- Base plate of a delivery robot's upper body, seen from below through an open slot.
- Datum: midway between the drive wheels, y to the rear. Underside at z 241.
- Below, M6 posts: (±88,−87), (±88,78), (±188,140).
- Above, M5 uprights: (±110,−120), (±120,140), bringing down about 950 N.
- Equipment on M4 screws: computer, 144×150 about (0,−40); fan (±32,226); cover clips about (±70,225) and (±128,208).
- On M3 screws: circuit board, 68×102 about (155,0); radio, 30×92 about (−155,0).
- Cable grommets of 30 mm at (±25,200). A screwdriver passes at (±90,165) and (±90,215).
- Cover pins, 5.5 mm in diameter, about (±20,−211), entering from the front; (±158,−169) and (±211,13), entering sideways, then 10 mm rearward. All float by 1 mm up and down, and those that enter sideways also by 1 mm rearward.
- Covers: 3 mm thick inside the given skin.
- 1,000 a year.

Everything here is a hole or a slot in one plane, so the part is a single laser-cut plate with no bends. It is S235, 4 mm thick. That gives an M4 thread more than five turns and an M3 thread eight, so the equipment screws straight into the plate without nuts.

The edge stays 15 mm inside the outer skin, clear of the covers. The slots for the front cover's pins run straight in from the edge, 5.8 mm wide for pins of 5.5. Those for the flanks are hooked: an 8 mm mouth leads the pin in, and a narrow leg to the rear locks it. Each locking leg runs 1 mm past the pin's place, so that the cover can grow.

Posts and uprights get clearance holes of 6.6 and 5.5 mm. The driver passes through 12 mm holes. Black powder coating hides the plate in the slot.

The model, in CadQuery:

```python
"""Body floor. x and y are the robot's; the underside lies on z = 0 here, which is z 241 on the robot."""

import math
import cadquery as cq

WALL = 3  # of every moulded cover but the cap
BODY_ROWS = [  # z, half width, front y, back y, fullness of the front
    (220, 247, -245, 265, 2.7),
    (370, 242, -252, 262, 2.7),
    (520, 234, -245, 249, 2.7),
    (670, 219, -218, 226, 2.6),
    (820, 198, -171, 199, 2.8),
]
BODY_WIDEST_Y = 45
BODY_BACK_FULLNESS = 2.5
STEM_DEPTH = 3
HEM_TUCK, HEM_TUCK_H = 7, 30  # the body draws in by so much at its hem, over this height
LOWER_HEM_Z, HEM_SLOPE = 231, 0.06
SIDE_PULL = 70
LOWER_PULL = 110
FLOOR_Z, FLOOR_T = 241, 4
FLOAT, PIN_WAY = 1, 8  # PIN_WAY: width of the mouth that leads a pin into its slot
LOCK_TURN, LOCK_L = LOWER_PULL - 90, 10  # a flank goes in sideways, and then so far to the rear, which locks its pins
BRACKET_HOLE_X = 19
SHORT_RISE = 14
CLIP_Z = FLOOR_Z + FLOOR_T + SHORT_RISE
PIN_Z = CLIP_Z + FLOAT
DRIVER_WAY = 12  # holes in the body floor, through which a straight driver reaches the spine bars' screws
BOSSES = {  # of the left half: way of the mould, depth of the inner face, z, distance aside of the mould's axis, length of the boss
    "side": (SIDE_PULL, WALL, PIN_Z, -105, 12),
    "lower": (LOWER_PULL, WALL, PIN_Z, -60, 14),
    "lower lock": (LOWER_PULL, WALL, CLIP_Z, 152, 21),
    "stem": (0, STEM_DEPTH + WALL, PIN_Z, 20, 12),
    "rear panel": (180, WALL, CLIP_Z, -70, 12),
}
CLEAR = {5: 5.5, 6: 6.6}  # clearance holes, ISO 273 medium
SHOULDER_D = 5.5  # of the M4 shoulder screws
SHOULDER_PLAY = 0.3
PLATE_INSET = 15
SLOT_POSTS = [(88, -87), (88, 78), (188, 140)]
UPRIGHTS = [(110, -120), (120, 140)]
SPINE_X = 90
SPINE_FOOT_YS = (165, 190, 215)  # screw, dowel and screw
TRUNK_X = 25
TRUNK_Y = 200
GROMMET_HOLE = 30
FAN_Y = 238
FAN_BRACKET_W = 88
COMPUTER_Y = -40
COMPUTER_HOLES = (144, 150)
RADIO_X = -155
RADIO_HOLES = (30, 92)
DOOR_BOARD_X = 155
DOOR_BOARD_HOLES = (68, 102)


def way(turn):
    """The level direction that points out of the robot at that turn."""
    return cq.Vector(math.sin(math.radians(turn)), -math.cos(math.radians(turn)), 0)


def between_rows(rows, at):
    """The sizes at that place, on the one smooth curve through all rows."""
    shares = [math.prod((at - other[0]) / (row[0] - other[0]) for other in rows if other is not row) for row in rows]
    return [sum(share * row[i] for share, row in zip(shares, rows)) for i in range(1, len(rows[0]))]


def oval(turn, fullness):
    """Across and forward on a unit oval: fullness 2 is a circle, 6 nearly a square."""
    across, forward = math.sin(math.radians(turn)), math.cos(math.radians(turn))
    size = (abs(across) ** fullness + abs(forward) ** fullness) ** (1 / fullness)
    return across / size, forward / size


def skin(turn, z):
    """The point of the body's skin at that turn and height."""
    half, front, back, fullness = between_rows(BODY_ROWS, z)
    ahead = math.cos(math.radians(turn)) > 0
    across, forward = oval(turn, fullness if ahead else BODY_BACK_FULLNESS)
    over_hem = (z - LOWER_HEM_Z + HEM_SLOPE * forward * half) / HEM_TUCK_H
    drawn_in = 1 - HEM_TUCK / half * max(1 - over_hem, 0) ** 2 * (1 - max(forward, 0) ** 12)
    reach = BODY_WIDEST_Y - front if ahead else back - BODY_WIDEST_Y
    return cq.Vector(half * across * drawn_in, BODY_WIDEST_Y - forward * reach * drawn_in, z)


def normal(turn, z, step=0.5):
    return (skin(turn + 0.1, z) - skin(turn - 0.1, z)).cross(skin(turn, z + step) - skin(turn, z - step)).normalized()


def under(turn, z, depth):
    """The point at the same height that lies so deep under the skin."""
    out = normal(turn, z)
    level = cq.Vector(out.x, out.y, 0)
    return skin(turn, z) - level * (depth / level.Length ** 2)


def turn_at(z, pull, aside, depth):
    """The turn at which a line along pull, aside of the robot's upright axis, meets the skin at that height and depth."""
    across, low, high = way(pull + 90), pull - 89, pull + 89
    for _ in range(24):
        turn = (low + high) / 2
        low, high = (turn, high) if under(turn, z, depth).dot(across) < aside else (low, turn)
    return turn


def on_skin(z, pull, aside, depth):
    return under(turn_at(z, pull, aside, depth), z, depth)


def both(places):
    """Each place and its mirror image."""
    return [(side * x, y) for x, y in places for side in ((1, -1) if x else (1,))]


def four(x, y):
    return both([(x, y), (x, -y)])


def grid(spacing, x=0.0, y=0.0):
    return [(x + dx, y + dy) for dx, dy in four(spacing[0] / 2, spacing[1] / 2)]


def feet(cover):
    """Where the screws go through the feet of the brackets that hold a cover."""
    pull, depth, z, aside, length = BOSSES[cover]
    foot = on_skin(z, pull, aside, depth) - way(pull) * (length + BRACKET_HOLE_X)
    return both([(foot.x, foot.y)])


def slot(start, end, width):
    """A cutter for a slot, from the centre of one round end to that of the other."""
    middle, along = (start + end) * 0.5, end - start
    return (
        cq.Workplane("XY")
        .center(middle.x, middle.y)
        .slot2D(along.Length + width, width, math.degrees(math.atan2(along.y, along.x)))
        .extrude(FLOOR_T)
    )


SPINE_FOOT_SCREWS = both([(SPINE_X, y) for y in SPINE_FOOT_YS[::2]])
TRUNKS = both([(TRUNK_X, TRUNK_Y)])
FAN_FOOT_SCREWS = both([(FAN_BRACKET_W / 2 - 12, FAN_Y - 12)])

# the plate's outline in twelve arcs, so far inside the skin
points = [(point.x, point.y) for point in (under(turn, FLOOR_Z, PLATE_INSET) for turn in range(0, 361, 15))]
outline = cq.Workplane("XY", origin=(0, 0, FLOOR_T)).moveTo(*points[0])
for k in range(0, 24, 2):
    outline = outline.threePointArc(points[k + 1], points[k + 2])
floor = outline.close().extrude(-FLOOR_T)

# the slots for the covers' pins: straight for the stem, and hooked for the flanks
pin_slot = SHOULDER_D + SHOULDER_PLAY
for x, y in feet("stem"):
    at = cq.Vector(x, y, 0)
    floor = floor.cut(slot(at, at + way(0) * 40, pin_slot))
for x, y in feet("side") + feet("lower"):
    at = cq.Vector(x, y, 0)
    side = math.copysign(1, x)
    corner, end = at + way(side * LOCK_TURN) * LOCK_L, at - way(side * LOCK_TURN) * FLOAT
    floor = floor.cut(slot(end, corner, pin_slot))
    floor = floor.cut(slot(corner, corner + way(side * 90) * 80, PIN_WAY))

# holes of 3 and 4 are tapped
result = (
    floor
    .pushPoints(both(SLOT_POSTS)).hole(CLEAR[6])
    .pushPoints(both(UPRIGHTS)).hole(CLEAR[5])
    .pushPoints(TRUNKS).hole(GROMMET_HOLE)
    .pushPoints(SPINE_FOOT_SCREWS).hole(DRIVER_WAY)
    .pushPoints(feet("rear panel") + feet("lower lock") + grid(COMPUTER_HOLES, 0, COMPUTER_Y) + FAN_FOOT_SCREWS).hole(4)
    .pushPoints(grid(DOOR_BOARD_HOLES, DOOR_BOARD_X) + grid(RADIO_HOLES, RADIO_X)).hole(3)
)
```
